The antenna mast on our quadcopter folds down for storage, and this piece is the moving half of the hinge. Put the origin on the pivot, with the mast upright along z.

The fixed fork is 11.9 mm in diameter and rises to z = 4. Its slot is 6.1 mm wide with a floor at z = -3.05, closed at the back and open at the front, so the mast folds one way through 90 degrees. A 2 mm cross pin is pressed into the fork. A 4 mm rod is glued into the top of your piece. A locking collar with an M8 x 1 thread between z = 5 and 17.5 screws onto it and covers the fork.

The worst load is a 10 N sideways push 120 mm above the pivot. Dry use, 500 a year.

The lower part has to swing in a 6.1 mm slot, so it is a 6 mm shank with a ball end of 3 mm radius centred on the pivot. It turns through 90 degrees with 0.05 mm over the slot's floor. A 2.1 mm cross hole turns freely on the pin.

The M8 thread is wider than the slot, so it begins 7 mm from the pivot. Folded flat, it then lies outside the fork, whose radius is 5.95 mm. The thread runs 9 mm to the top, at z = 16. The rod's 4.1 mm hole is also 9 mm deep, with room for glue, and stops where the shank begins.

At the top of the shank, 113 mm below the push, bending is 10 x 113 / 21.2 = 53 MPa even without help from the collar. 6061-T6 carries that easily. Lower down, the locked collar takes the push past the cross hole to the fork. The piece is turned, then cross-drilled.

The model, in CadQuery:

```python
"""Mast stub. The pivot is its origin."""

import math

import cadquery as cq

PIN_D = 2
PIN_PLAY = 0.1
STUB_D = 6
STUB_NECK = 7
STUB_TOP = 16
STUB_THREAD = 8
ROD_IN = 9
ROD_HOLE = 4.1

r, thread, floor = STUB_D / 2, STUB_THREAD / 2, STUB_TOP - ROD_IN
stub = (
    cq.Workplane("XZ")
    .moveTo(0, -r)
    .threePointArc((r * math.sqrt(0.5), -r * math.sqrt(0.5)), (r, 0))
    .lineTo(r, STUB_NECK)
    .lineTo(thread, STUB_NECK)
    .lineTo(thread, STUB_TOP - 0.7)
    .lineTo(thread - 0.7, STUB_TOP)
    .lineTo(ROD_HOLE / 2, STUB_TOP)
    .lineTo(ROD_HOLE / 2, floor)
    .lineTo(0, floor)
    .close()
    .revolve(360, (0, 0, 0), (0, 1, 0))
)
pin = cq.Workplane("YZ").circle((PIN_D + PIN_PLAY) / 2).extrude(STUB_D, both=True)

result = stub.cut(pin)
```
